- Job: keep splashes and dirt out of the charging socket on a floor scrubber's tower; opened by hand for plug charging.
- Datum: socket axis on the tower's outer wall, heights measured outward.
- Socket: flange 60 mm across, its face at 3 mm. A round recess, 41 mm bore, goes 13 mm in from that face; the contacts are in its floor.
- A screw head, 9.5 mm across and 2.9 mm high, sits 34 mm to one side and 42 mm above the axis. It must be hidden too.
- The wall is flat for 55 mm to each side and at least 80 mm up and down.
- Wet cleaning with detergent, 5 to 40 °C. No load but the hand.
- Moulding tools open in one straight pull.
- 400 a year.

The flap has to seal a round recess and hide a screw beside it, so it is a shallow cap with a plug ring inside. I mould it in TPU. The ring is 41.9 mm across just behind its tip and about 42.1 at the socket's face, so the 41 mm bore squeezes it and friction holds the flap; a rigid plastic would not give that much. It goes 11 mm in and stops 2 mm short of the contacts' floor. A square tip would be 0.8 mm wider than the bore and catch on the socket's face, so the ring's outside tapers to 40.4 mm over the last 2 mm; that leaves 1 mm of wall at the tip and 9 mm of full squeeze.

The cap is 100 by 118 mm with 20 mm corners, which covers flange and screw. Its hollow reaches 5.2 mm out, clear of the 2.9 mm head. The rim stands 0.3 mm off the wall. Walls are 2.6 mm and the face 2.8 mm. A notch in the top edge would be only a 1 mm step in the outer face, and no finger fits behind the rim, so it would give the hand nothing to pull. Instead the face runs on 15 mm past the bottom edge as a tab 30 mm wide. Level with the face, the tab would leave a fingertip only 5.2 mm, so it turns outward to 10 mm off the wall. It ends 74 mm below the axis, still on the flat wall. The rim stays closed behind it, against splashes from the floor. Rim and ring taper along one direction, so a plain two-plate tool releases both. Only behind the tab does the rim's outside lean the other way, by 3°, because the tool's other half forms it there; that thins the rim to 1.9 mm at its edge.

CAD program (FreeCAD, mm):

```python
"""Charge flap."""

import math
import FreeCAD as App
import Part
from FreeCAD import Vector


def outline_wire(outline, z):
    """A rectangle (x0, y0, x1, y1, radius) with rounded corners, at height z."""
    x0, y0, x1, y1, radius = outline
    corners = [(x1 - radius, y0 + radius, -90), (x1 - radius, y1 - radius, 0),
               (x0 + radius, y1 - radius, 90), (x0 + radius, y0 + radius, 180)]
    arcs = []
    for x, y, start in corners:
        angles = [math.radians(start + turn) for turn in (0, 45, 90)]
        arcs.append([Vector(x + radius * math.cos(a), y + radius * math.sin(a), z) for a in angles])
    edges = []
    for arc, following in zip(arcs, arcs[1:] + arcs[:1]):
        edges.append(Part.Arc(*arc).toShape())
        edges.append(Part.LineSegment(arc[2], following[0]).toShape())
    return Part.Wire(edges)


def smaller(outline, by):
    """An outline with rounded corners, smaller all round."""
    x0, y0, x1, y1, radius = outline
    return (x0 + by, y0 + by, x1 - by, y1 - by, radius - by)


def tapered(outline, start, end, draft=1.5):
    """A pad that narrows from start to end by its draft in degrees."""
    far = smaller(outline, abs(end - start) * math.tan(math.radians(draft)))
    return Part.makeLoft([outline_wire(outline, start), outline_wire(far, end)], True, True)


def pad_x(points, x0, x1):
    pts = [Vector(x0, y, z) for y, z in points]
    return Part.Face(Part.makePolygon(pts + pts[:1])).extrude(Vector(x1 - x0, 0, 0))


def spin(profile):
    pts = [Vector(x, 0, z) for x, z in profile]
    return Part.Face(Part.makePolygon(pts + pts[:1])).revolve(Vector(0, 0, 0), Vector(0, 0, 1), 360)


FLAP, FLAP_SEAT = (-50, -59, 50, 59, 20), 0.3
TAB = [(-74, 10), (-60, 5.2), (-50, 5.2), (-50, 8), (-60, 8), (-74, 12.8)]  # seen from the side; it turns outward for a fingertip

flap = tapered(FLAP, FLAP_SEAT, 8, 3)
flap = flap.makeChamfer(2, [e for e in flap.Edges if e.CenterOfMass.z > 7.9])
flap = flap.cut(tapered(smaller(FLAP, 2.6), FLAP_SEAT, 5.2, 3))
flap = flap.cut(pad_x([(-60, 0), (-58.3, 0), (-58.6, 5.2), (-60, 5.2)], -15, 15))  # behind the tab the rim leans the other way, to leave the mould

tab = pad_x(TAB, -15, 15)
tip = [e for e in tab.Edges if e.CenterOfMass.y < -73.9 and abs(e.CenterOfMass.x) > 14.9]
tab = tab.makeFillet(5, tip)
flap = flap.fuse(tab).removeSplitter()

socket_ring = spin([(19.2, -8), (20.2, -8), (20.93, -6), (21.1, 5.2), (18.9, 5.2)])  # its tip tapers to enter the socket
flap = flap.fuse(socket_ring).removeSplitter()

result = flap
Part.show(result)
```
